Inside a robot's turning turret, a flat band of cables lies coiled round the slew axis and winds and unwinds as the turret slews. This piece carries the band, about 9 kg, and stands still. It rests on three pillars of 16 mm on a circle of 92, held by M10 screws whose heads also centre a loose core of 130 mm that stands on it. The band spreads to a radius of 194 mm; posts that turn with the turret leave 201 mm free, and the turning floor passes 5.5 mm below. The cables rise from below between radii of about 70 and 130 mm, over a third of a turn that starts 20° past the first pillar. A clamp holds their ends with two M4 screws, 73 and 191 mm out from the axis toward the first pillar's side, and 12 mm off that line toward the rising cables. A hundred are needed each year.

The band must not lie on the turning floor, which would drag it round, so it gets a plate of its own. The load is only 9 kg, and 4 mm S235 sheet, laser-cut and zinc-plated, carries it on the three pillars.

The diameter is 394 mm. Its radius of 197 supports the band when it is fully unwound at 194, and leaves 4 mm to the passing posts.

The opening for the cables runs from 68 to 130 mm in radius and from 20° to 150°. It starts outside the core's 65 mm, so the core stands on unbroken sheet. Its corners are rounded to 12 mm, and all edges are brushed, since cables rub here. The clamp's two M4 threads are cut straight into the sheet, and the pillars' screws pass through plain 11 mm holes.

The part in build123d (millimetres):

```python
"""Coil tray."""

import math
from collections import namedtuple
from build123d import *

def polar(radius, angle, about=(0, 0)):
    return about[0] + radius * math.cos(math.radians(angle)), about[1] + radius * math.sin(math.radians(angle))


def bolt_circle(diameter, count, start=0, about=(0, 0)):
    return [polar(diameter / 2, start + 360 * k / count, about) for k in range(count)]


PITCH = {4: 0.7, 5: 0.8, 6: 1, 8: 1.25, 10: 1.5, 12: 1.75, 16: 2, 20: 2.5}
TAP_DRILL = {4: 3.3, 5: 4.2, 6: 5, 8: 6.8, 10: 8.5, 12: 10.2, 16: 14, 20: 17.5}
CLEARANCE = {4: 4.5, 5: 5.5, 6: 6.6, 8: 9, 10: 11, 16: 17.5}
DRILL_POINT = 0.3  # height of a 118 degree point, in diameters
TRAY_D = 394
TRAY_T = 4
TRAY_OPENING = (68, 130, 20, 150, 12)  # the leads come up through it: radii, angles, corner
TRAY_PILLARS = bolt_circle(92, 3)
COIL_CLAMP = (130, 24, 25)
COIL_GROMMET = (106, 20)
COIL_CLAMP_R, TRAY_CLAMP_SHIFT = 124.5, 7.5  # the tray's stands further out by this, to clear the core
Holes = namedtuple("Holes", "face spots d depth tap thread sink reamed fine", defaults=(0, 0, None, False, 0))


def level(z, up=1):
    """The face at height z that looks up or down; its spots are given as seen from above."""
    return Plane((0, 0, z), (1, 0, 0), (0, 0, up))


def tapped(face, spots, size, thread, depth=None):
    return Holes(face, spots, TAP_DRILL[size], depth or thread + 3 * PITCH[size], size, thread)


def tapped_through(face, spots, size, wall):
    return tapped(face, spots, size, wall + 2 * PITCH[size], wall + 4 * PITCH[size])


def mouths(holes):
    """Where each hole of a set starts, with z pointing out of the metal."""
    hand = -1 if holes.face.z_dir.Z < -0.99 else 1
    return [holes.face.location * Pos(x, hand * y) for x, y in holes.spots]


def revolved(section):
    """A solid of revolution about z, from its half section (radius, z)."""
    return Solid.revolve(Face(Wire.make_polygon([(r, 0, z) for r, z in section])), 360, Axis.Z)


def drill_size(holes):
    return round(holes.d - (0.3 if holes.d <= 13 else 0.5), 1) if holes.reamed else holes.d


def drill(*sets):
    """Cuts sets of holes, each with its counterbore, thread and drill point, from the part in hand."""
    for h in sets:
        wall = [(h.d / 2, 1)]
        if h.tap:
            wall = [(h.tap / 2, 1), (h.tap / 2, -h.thread), (h.d / 2, -h.thread)]
        if h.sink:
            wall = [(h.sink[0] / 2, 1), (h.sink[0] / 2, -h.sink[1]), (h.d / 2, -h.sink[1])]
        floor = [(d / 2, -h.depth) for d in sorted({h.d, drill_size(h)}, reverse=True)]
        with Locations(*mouths(h)):
            add(revolved([(0, 1), *wall, *floor, (0, -h.depth - DRILL_POINT * drill_size(h))]), mode=Mode.SUBTRACT)


def coil_clamp_screws(x=0, way=1):
    """Of a clamp whose middle lies at x, and which reaches from y = 0 toward way."""
    return [(x + side * (COIL_CLAMP[0] + COIL_GROMMET[0]) / 4, way * COIL_CLAMP[1] / 2) for side in (-1, 1)]


def tray_holes():
    return {"clamp": tapped_through(level(TRAY_T), coil_clamp_screws(COIL_CLAMP_R + TRAY_CLAMP_SHIFT), 4, TRAY_T)}


def tray_plan():
    inner, outer, first, last, corner = TRAY_OPENING
    with BuildSketch() as opening:
        with BuildLine():
            for r in (inner, outer):
                CenterArc((0, 0), r, first, last - first)
            for angle in (first, last):
                Line(polar(inner, angle), polar(outer, angle))
        make_face()
        fillet(opening.vertices(), corner)
    with BuildSketch() as plan:
        Circle(TRAY_D / 2)
        add(opening.sketch, mode=Mode.SUBTRACT)
        with Locations(*TRAY_PILLARS):
            Circle(CLEARANCE[10] / 2, mode=Mode.SUBTRACT)
    return plan.face()


plan = tray_plan()
with BuildPart() as tray:
    extrude(plan, TRAY_T, dir=(0, 0, 1))
    drill(*tray_holes().values())

result = tray.part
```
